Each lift arm of a treatment table carries the top through a pivot at its tip. The part wanted is the axle of that pivot.

Distances are from the table's centreline:
- Two hanger plates of the top, 10 mm thick, have inner faces at ±155 mm and outer faces at ±165 mm. Each has a reamed 20 mm hole.
- Between them the arm turns on two plastic bushes of 20 mm bore and 20 mm length, from ±133 to ±153 mm.
- The arm swings about 91° in each lift. The axle should stay still in the hangers, so that only the bushes wear.
- A heavy patient on the table's edge puts up to 4 kN on one end.
- It goes in from one side after the top has been lowered on to the arms, and must come out again for service.

The room is dry, but wiped down daily. Two per table, 800 a year.

Plastic bushes want a smooth, round partner, so the axle is ground C45 bar, 19.95 mm in diameter, with a thin zinc plating. That leaves 0.05 mm in the 20 mm holes, enough to slide it through both hangers.

The 4 kN acts in the middle of a bush, about 17 mm from the middle of the hanger: 4,000 x 17.25 = 69 Nm, or 89 MPa in the solid bar. Strength is ample; the bushes set the diameter.

Each end is tapped M8, 22 mm deep, for a screw and a large washer. The shaft is 329.5 mm long, 0.5 mm less than the distance over the hangers. The washers therefore clamp on the plates and not on the shaft's ends, and nothing sticks out but the washers and two low screw heads. With either screw out, the shaft can be drawn out at the other end. Chamfers of 1 mm lead it into the bushes without scraping them.

CAD program (OpenSCAD, mm):

```openscad
// Tip shaft.

$fn = 96;

RAIL = [30, 80, 3, 4];
HEAVY = 10;
PLAY = 0.5;
RAIL_Y = 170;
INSIDE = RAIL_Y - RAIL[0] / 2;
SHAFT = 19.95;
HANGER_Y = INSIDE + HEAVY / 2;
TIP_SHAFT_L = 2 * HANGER_Y + HEAVY - PLAY;

length = TIP_SHAFT_L;
chamfer = 1;
hole_d = 8;
hole_depth = 22;
eps = 0.01;

module chamfered_shaft() {
    hull() {
        cylinder(d = SHAFT, h = length - 2 * chamfer, center = true);
        cylinder(d = SHAFT - 2 * chamfer, h = length, center = true);
    }
}

difference() {
    chamfered_shaft();
    for (side = [0, 1])  // both ends
        mirror([0, 0, side])
            translate([0, 0, length / 2 - hole_depth])
                cylinder(d = hole_d, h = hole_depth + eps);  // M8
}
```
